A toggle switch is mounted by this threaded neck and its lever turns inside it. Heights are from the face that rests on a 0.8 mm steel bracket, whose 10.3 mm hole has eight scallops 0.2 mm deep and lies in a round raised boss; the hollow beneath is 0.6 mm deep, with a flat roof 11.6 mm across. Two standard 15/32-32 nuts, each 2 mm thick, clamp panels up to 6 mm; the panel's 12.7 mm hole has a key 1.7 mm wide that reaches to 5.3 mm from the centre, in the plane of throw. The lever has a 6.8 mm ball centred at 6.8 mm and a 4.8 mm stem below it, and must stop at 15° each way. A 1.95 mm cross pin, square to the throw, carries it; the pin is 9.8 mm long, with one end knurled to 2.15 mm. The worst load is 113 N on the lever, 20.2 mm above the pin. Needed: 500,000 a year, in salt air.

The neck must be threaded and also bear swaging, so I turn it from 70/30 brass, which is ductile, and plate it with nickel. It is 11.8 mm high, enough for both nuts and the panel.

A thin collar, 10.2 mm outside and 9.2 mm inside, passes through the bracket and is swaged into the scallops and out to an 11.5 mm lip. The thread stops 0.5 mm above the shoulder, so a whole face bears.

The 7.0 mm bore clears the ball by 0.1 mm a side. Below it, the wall flares at 15° and meets the thrown stem along a line about 2.6 mm long, spreading the stop's load. A conical mouth frees the lever above.

The keyway, 2.0 mm wide and 0.95 mm deep, is milled and ends above the shoulder. The 2.0 mm pin hole is drilled from one side and ends blind 4.8 mm past the axis, so the pin bottoms there and its knurl grips the entry wall.

The part in OpenSCAD (millimetres):

```openscad
// Bushing. Origin under the shoulder that bears on the boss. The collar is a plain tube until it is swaged.

$fn = 96;
eps = 0.01;

BRACKET_T = 0.8;
THREAD_D = 11.9;
BUSH_H = 11.8;
BUSH_CHAMFER = 0.5;
KEYWAY_W = 2.0;
KEYWAY_DEPTH = 0.95;
MOUTH_D = 9.2;
KEYWAY_END = 1.6;  // it ends above the shoulder, so that the collar has a full wall
SHOULDER_H = 0.5;  // the thread runs out here, so that a whole face bears on the boss
BORE_D = 7.0;
MOUTH_DEPTH = 3.2;
PIVOT_DEPTH = 5.0;
PIN_SEAT_D = 2.0;
PIN_STOP = 4.8;  // the pin's hole is blind, and ends so far past the axis
// swaged under the boss
COLLAR_D = 10.2;
COLLAR_BORE = 9.2;
COLLAR_PLAY = 0.1;
LIP_D = 11.5;
LIP_H = 0.5;
// in the bracket's hole; the swaged collar fills them
SCALLOPS = 8;
SCALLOP_R = 0.5;
SCALLOP_DEPTH = 0.2;
THROW = 15;  // to each side
STEM_D = 4.8;

hole_r = (COLLAR_D + COLLAR_PLAY) / 2;
scallop_pos = hole_r + SCALLOP_DEPTH - SCALLOP_R;

// The bracket's hole: its scallops keep the swaged bushing from turning.
module collar_hole() {
    circle(r = hole_r);
    for (i = [0 : SCALLOPS - 1])
        rotate(180 / SCALLOPS + i * 360 / SCALLOPS)
            translate([scallop_pos, 0])
                circle(r = SCALLOP_R);
}

// Area that two circles share, with their centres d apart
function lens_area(r1, r2, d) =
    let (
        a1 = acos((d^2 + r1^2 - r2^2) / (2 * d * r1)),
        a2 = acos((d^2 + r2^2 - r1^2) / (2 * d * r2))
    )
    (r1^2 * a1 + r2^2 * a2) * PI / 180 - d * r1 * sin(a1);

function collar_hole_area() =
    PI * hole_r^2 + SCALLOPS * (PI * SCALLOP_R^2 - lens_area(SCALLOP_R, hole_r, scallop_pos));

FLARE_R = STEM_D / 2 / cos(THROW) + (BUSH_H - PIVOT_DEPTH - SHOULDER_H) * tan(THROW);
FLARE_Z = SHOULDER_H + (FLARE_R - BORE_D / 2) / tan(THROW);
swaged = true;

r = THREAD_D / 2;
collar = COLLAR_D / 2;
bore = COLLAR_BORE / 2;
lip = [
    [bore, -BRACKET_T],
    [bore + LIP_H, -BRACKET_T - LIP_H],
    [LIP_D / 2, -BRACKET_T - LIP_H],
    [LIP_D / 2, -BRACKET_T],
    [collar, -BRACKET_T]
];
spread = PI * LIP_H * ((LIP_D / 2)^2 - (bore + LIP_H / 2)^2)
    + BRACKET_T * (collar_hole_area() - PI * collar^2);
tube = [for (x = [bore, collar]) [x, -BRACKET_T - spread / (PI * (collar^2 - bore^2))]];

module bushing() {
    rotate_extrude()
        polygon([
            [bore, 0],
            each (swaged ? lip : tube),
            [collar, 0],
            [r, 0],
            [r, BUSH_H - BUSH_CHAMFER],
            [r - BUSH_CHAMFER, BUSH_H],
            [MOUTH_D / 2, BUSH_H],
            [BORE_D / 2, BUSH_H - MOUTH_DEPTH],
            [BORE_D / 2, FLARE_Z],
            [FLARE_R, SHOULDER_H]
        ]);
    // The filling of the bracket's hole runs into the collar, the shoulder and the lip
    if (swaged)
        translate([0, 0, -BRACKET_T - eps])
            linear_extrude(BRACKET_T + 2 * eps)
                difference() {
                    collar_hole();
                    circle(r = (bore + collar) / 2);
                }
}

module keyway() {
    translate([-r - eps, 0, 0])
        rotate([90, 0, 90])
            linear_extrude(KEYWAY_DEPTH + eps)
                hull()
                    for (z = [KEYWAY_END, BUSH_H + KEYWAY_W])
                        translate([0, z])
                            circle(d = KEYWAY_W);
}

// The pin goes in from the back and bottoms in the front wall, clear of the thread at both ends
module pin_seat() {
    translate([0, -PIN_STOP, BUSH_H - PIVOT_DEPTH])
        rotate([-90, 0, 0])
            cylinder(d = PIN_SEAT_D, h = THREAD_D);
}

difference() {
    bushing();
    keyway();
    pin_seat();
}
```
